Your part is the first thing that a vine post or a person meets when our robot drives into them. It is bolted to a swinging post that works the stop switches.

Datum: middle of the swinging post's front face; x to the side, y rearward. The post is 100 mm wide and takes two M6 bolts, level with each other, at x = ±36.

A steered front tyre reaches x = 525 on either side, and steered tyres begin about 160 mm behind the face. The bar must meet obstacles before they do, and let a vine post that it catches near its end slide off. The whole robot may be 1,250 mm wide.

If the stop fails, the drive can push steadily with 370 N against one tip, briefly with 770. No sharp corners. Weather and knocks; three a year.

To shield a tyre at 525 mm the bar reaches 550 each side. A straight bar would hook on posts, so both ends sweep back by 28.5 degrees from x = 200, and the tips trail 183 mm behind the face.

The failed stop sets the section. From tip to the edge of the swinging post is 498 mm: 370 x 0.498 = 184 N m. A flat bar 45 mm high and 12 thick, with its edges rounded, has a modulus of 1,060 mm3, so it sees 174 MPa, under the 276 MPa yield of 6061-T6. The short peak sets the thickness: 770 x 0.498 = 383 N m. At 10 mm the whole section would yield at 45 x 10² / 4 x 276 = 310 N m, and the bar would fold back at the post and no longer shield the tyre. At 12 mm, with its edges rounded, it holds 442 N m, and the peak would only leave it bent, which I accept.

It is cut by laser from plate, bent on the brake and drilled with two 6.6 mm holes. The inside bend radius is 60 mm, five times the thickness, because this alloy cracks when it is bent tightly in the T6 state. The tips' corners are rounded to 15 mm. The laser leaves the plate's edges square, even the upright ones at the tips, where a person can meet them, so the whole outline is rounded to 2 mm on both faces before the bar is powder coated.

The part in build123d (millimetres):

```python
"""Bumper bar. Its back lies on y = 0."""

from math import copysign
from build123d import *

CLEAR = {3: 3.4, 4: 4.5, 5: 5.5, 6: 6.6, 8: 9, 10: 11}


def strip(plane, points, thickness, radius):
    """The edge view of a bent sheet whose middle runs through points; radius is the inside of each bend."""
    points = [Vector(p) for p in points]
    ways = [(b - a).normalized() for a, b in zip(points, points[1:])]
    sides, bends = ([], []), []
    for k, point in enumerate(points):
        a, b = ways[max(k - 1, 0)], ways[min(k, len(ways) - 1)]
        across = Vector(-a.Y - b.Y, a.X + b.X) * (thickness / 2 / (1 + a.dot(b)))
        sides[0].append(point + across)
        sides[1].append(point - across)
        if 0 < k < len(ways):
            inward = across * copysign(1, a.cross(b).Z)
            bends += [(point + inward, radius), (point - inward, radius + thickness)]
    with BuildSketch(plane) as edge_view:
        Polygon(*sides[1], *reversed(sides[0]), align=None)
        for corner, r in bends:
            fillet(edge_view.vertices().sort_by_distance(corner)[0], r)
    return edge_view.sketch


BAR_T, BAR_H, BAR_Z, BAR_FLAT, BAR_TIP, BAR_BEND, BAR_TIP_R, BAR_EDGE_R = 12, 45, 368, 200, (548, 183), 60, 15, 2
BAR_BOLTS = [(36, BAR_Z), (-36, BAR_Z)]

side = [(BAR_FLAT, -BAR_T / 2), BAR_TIP]
with BuildPart() as bar:
    extrude(strip(Plane.XY, [(-x, y) for x, y in reversed(side)] + side, BAR_T, BAR_BEND), amount=BAR_H / 2, both=True)
    fillet(bar.edges().filter_by(lambda e: abs(e.length - BAR_T) < 1e-3 and abs(e.center().X) > BAR_TIP[0] - 1), BAR_TIP_R)
    fillet(bar.edges().filter_by(Axis.X), BAR_EDGE_R)  # runs on from these edges round the whole outline of both faces
    with Locations(*[Location((x, 0, 0), (90, 0, 0)) for x, z in BAR_BOLTS]):
        Cylinder(CLEAR[6] / 2, 2 * BAR_T, mode=Mode.SUBTRACT)

result = bar.part
```
